This is the roof of a 500 mm long busway housing. It ties two side channels together over the live bars and carries a tap-off outlet. Origin: middle of the face on the channels; x across, y along.

- Flat channel flanges lie under it from x ±11.4 to ±40. They slide sideways until they clamp the bars. A fault then pushes each outward with 3.5 kN.
- Sealing cords lie on the flanges at x ±20.
- Hangers take 125 outside width. They and a 15 kg plug-in box use M8 bolts on 100 x 363.
- The outlet's base seals on 89 x 221, with M4 screws at (±30, ±96). Its walls reach down into the roof: two blocks 66.1 x 44.5 at y ±64.5, joined by a row 31.3 wide. Compound poured there must cover the cords.
- Joint fittings 118 wide and 20 high slide in from the ends, with M6 bolts at (±50, ±237.5).
- 3,000 a year.

The roof has to accept channels whose final position is unknown, so its underside is flat and they can slide on it. One extrusion in 6063-T6, 3 thick, gives the floor and both rails. It is sawn, milled and powder coated.

Six countersunk 5 mm holes, at x ±30 and y 0 and ±210, guide the drill into the flanges once the bars are clamped. Rivets follow. A middle one takes about half of the 3.5 kN: 1,700 N on a 4.95 mm shank is 88 MPa in shear. The heads are flush because the outlet's base covers the middle two.

The window is 45 x 190, wide enough to bare the cords for the compound. Two bays of 67 x 45.4 leave about 0.45 round the base's end blocks, which locates it.

The rails stand 119 apart inside. Their beads start 20.5 above the floor, so the 20 high fittings slide under them. The M8 bolts get slots of 9 x 13. The base screws get 4.8 holes.

The part in CadQuery (millimetres):

```python
"""Top cover."""

import cadquery as cq

WIDTH = 125
HOUSING_L = 500
WALL = 3
END_Y = HOUSING_L / 2
SIDES = (-1, 1)
LIVE = ("L1", "L2", "L3", "N")
TAB_PITCH = 43
TAB_Y = {pole: (place - 1.5) * TAB_PITCH for place, pole in enumerate(LIVE)}
EARTH_Y = TAB_Y["N"]  # one at each end of the row, so that a tilted box too meets earth first
RAIL_H = 31
RAIL_RISE = 23  # beyond the floor
BEAD_W = 4
BEAD_H = 2.5
TIP_R = 1
ROOT_R = 0.4
SLOT_W = 9  # clearance for the M8 bolts of hangers and of the plug-in box
SLOT_L = 13
SLOT_X = 50
SLOT_Y = 181.5
WINDOW_W = 45
WINDOW_L = 190
WINDOW_R = 3.5
RIVET_HOLE = 5
RIVET_HEAD = 8.8
RIVET_X = 30
RIVET_PITCH = 210
RIVET_COUNT = 3
BLOCK_L = 25
BLOCK_Y = END_Y - BLOCK_L / 2
BOLT_X = 50
BOLT_HOLE = 6.6
CELL_WALL = 1.8
CELL_PLAY = 0.3
CELL_L = TAB_PITCH - CELL_WALL
BAY_W = 67  # the cover's window widens to a bay at each earth tab
BAY_L = CELL_L + 2 * (CELL_WALL + CELL_PLAY)
WELL_X = 30
WELL_Y = 96
WELL_SPOTS = [(across * WELL_X, along * WELL_Y) for across in SIDES for along in SIDES]
BASE_SCREW_HOLE = 4.8


def window_plan():
    """The opening for the tabs: a strip along the stack, with a bay across each end of their row"""
    strip = cq.Workplane("XY").rect(WINDOW_W, WINDOW_L).extrude(WALL).edges("|Z").fillet(WINDOW_R)
    bays = (
        cq.Workplane("XY")
        .rarray(1, 2 * EARTH_Y, 1, 2)
        .rect(BAY_W, BAY_L)
        .extrude(WALL)
        .edges("|Z")
        .fillet(WINDOW_R)
    )
    return strip.union(bays)


def cover_section():
    """The floor stands on the face that meets the flanges; each rail has a bead inside its tip."""
    outer, inner, top = WIDTH / 2, WIDTH / 2 - WALL, WALL + RAIL_RISE
    right = [
        (inner, 0),
        (inner, top - RAIL_H),
        (outer, top - RAIL_H),
        (outer, top),
        (outer - BEAD_W, top),
        (outer - BEAD_W, top - BEAD_H),
        (inner, top - BEAD_H),
        (inner, WALL),
    ]
    left = [(-u, v) for u, v in reversed(right)]
    return cq.Workplane("XZ").polyline(right + left).close()


def make_bottom_cover():
    return (
        cover_section()
        .extrude(END_Y, both=True)
        .edges("|Y and (not (<Z or >Z))")
        .fillet(ROOT_R)
        .edges("|Y and (<Z or >Z)")
        .fillet(TIP_R)
        .copyWorkplane(cq.Workplane("XY", origin=(0, 0, WALL)))
        .rarray(2 * SLOT_X, 2 * SLOT_Y, 2, 2)
        .slot2D(SLOT_L, SLOT_W, 90)
        .cutBlind(-WALL)
        .rarray(2 * RIVET_X, RIVET_PITCH, 2, RIVET_COUNT)
        .cskHole(RIVET_HOLE, RIVET_HEAD, 90)
        .rarray(2 * BOLT_X, 2 * BLOCK_Y, 2, 2)
        .hole(BOLT_HOLE)
    )


result = (
    make_bottom_cover()
    .cut(window_plan())
    .pushPoints(WELL_SPOTS)  # for the base screws
    .hole(BASE_SCREW_HOLE)
)
```
